Wires run along the axis of a robot joint, inside a motor shaft that spins at 3000 rpm. A part fixed to the slow output must shield them and carry the output's angle to an encoder at the far end. Distances are from its output end.

- Output end: bonded in a 20.05 mm bore, 4.5 mm long.
- Motor shaft: 21 mm bore along the middle.
- Bearing, 20 x 27 x 4: from 81 to 85 mm.
- Encoder ring: 20 mm ground pilot from 85.2 to 87.2 mm, then an M19.5 x 0.5 thread. Its inner lip stops against the part's end at 90 mm, which sets the sensor gap.
- A plug 10.7 mm across must pass through.
- Load: only bearing drag and the ring's tightening.
- 600 needed yearly.

The encoder reads the joint's angle through this part, so bearing seat, pilot and end face must run true to one another. I turn them in one holding from drawn 6061-T6 tube.

The outside is 19.98 mm along almost the whole length. It slides into the bearing and the encoder's pilot with 0.02 mm of play, leaves 0.07 mm for adhesive in the output's bore, and clears the spinning shaft by about 0.5 mm all round. One diameter does all four jobs.

The bore is 17 mm, which passes the 10.7 mm plug with room for wires already in place. The wall is 1.5 mm, enough where there is almost no load.

The last 1.8 mm carries the fine thread. It only draws the ring home; the pilot centres it. A 1 mm relief groove at the shoulder lets the thread run out and leaves 0.9 mm of wall. The length of 90 mm sets the ring's stop.

CAD program (CadQuery, mm):

```python
"""Elbow cable tube."""

import cadquery as cq

BEARING_W, BEARING_LIP = 7, 1
BRAKE_T, BRAKE_SPIGOT = 12, 0.8
TUBE_AT = -6.5
TUBE_PLAY = 0.02
RING_PITCH, RING_TOP, RING_LIP = 0.5, 6.5, 1
OUTPUT_RING_AT = 0.7
RING_PILOT_L = 2
RING_RUN_OUT, RING_RELIEF = 1, 0.7  # each thread ends in a groove so wide and so much under its diameter


class Size:
    """One of the three joint sizes. Stations ending in _at are measured from the output face toward the cap."""

    def __init__(self, name, spline_w, roller_w, brim_t, stator_l, journal):
        self.name = name
        self.spline_w = spline_w
        self.roller_w = roller_w
        self.brim_t = brim_t
        self.stator_l = stator_l
        self.journal = journal

    tube_d = property(lambda s: s.journal - 5)
    tube_bore = property(lambda s: s.tube_d - 3)
    tube_thread = property(lambda s: s.tube_d - RING_PITCH)
    roller_at = property(lambda s: s.spline_w + 1)
    brim_at = property(lambda s: s.roller_at + s.roller_w)
    shield_at = property(lambda s: s.brim_at + s.brim_t)
    front_bearing_at = property(lambda s: s.shield_at + BEARING_LIP)
    stator_at = property(lambda s: s.front_bearing_at + BEARING_W + 1)
    rear_bearing_at = property(lambda s: s.stator_at + s.stator_l + 0.7 + BEARING_LIP)
    brake_at = property(lambda s: s.rear_bearing_at + BEARING_W + BRAKE_SPIGOT)
    spacer_at = property(lambda s: s.brake_at + BRAKE_T)
    tube_thread_at = property(lambda s: s.spacer_at + OUTPUT_RING_AT + RING_PILOT_L)
    tube_end_at = property(lambda s: s.spacer_at + RING_TOP - RING_LIP)
    tube_l = property(lambda s: s.tube_end_at - TUBE_AT)


ELBOW = Size("Elbow", spline_w=7.5, roller_w=16, brim_t=3, stator_l=20, journal=25)


def thread_relief(d, shoulder):
    return (
        cq.Workplane("XY", origin=(0, 0, shoulder))
        .circle((d + 1) / 2)
        .circle((d - RING_RELIEF) / 2)
        .extrude(RING_RUN_OUT)
    )


def cable_tube_section(s):
    """It stands in the output flange; its far end runs in a bearing, whose seat also centres the output's encoder ring."""
    bore_r, r, thread_r, step = s.tube_bore / 2, (s.tube_d - TUBE_PLAY) / 2, s.tube_thread / 2, s.tube_thread_at - TUBE_AT
    return (
        cq.Workplane("XZ")
        .polyline([
            (bore_r, 0),
            (r - 0.4, 0),
            (r, 0.4),
            (r, step - 0.3),
            (thread_r, step),
            (thread_r, s.tube_l - 0.3),
            (thread_r - 0.3, s.tube_l),
            (bore_r, s.tube_l),
        ])
        .close()
    )


s = ELBOW

result = (
    cable_tube_section(s)
    .revolve(360, (0, 0, 0), (0, 1, 0))
    .cut(thread_relief(s.tube_thread, s.tube_thread_at - TUBE_AT))
)
```
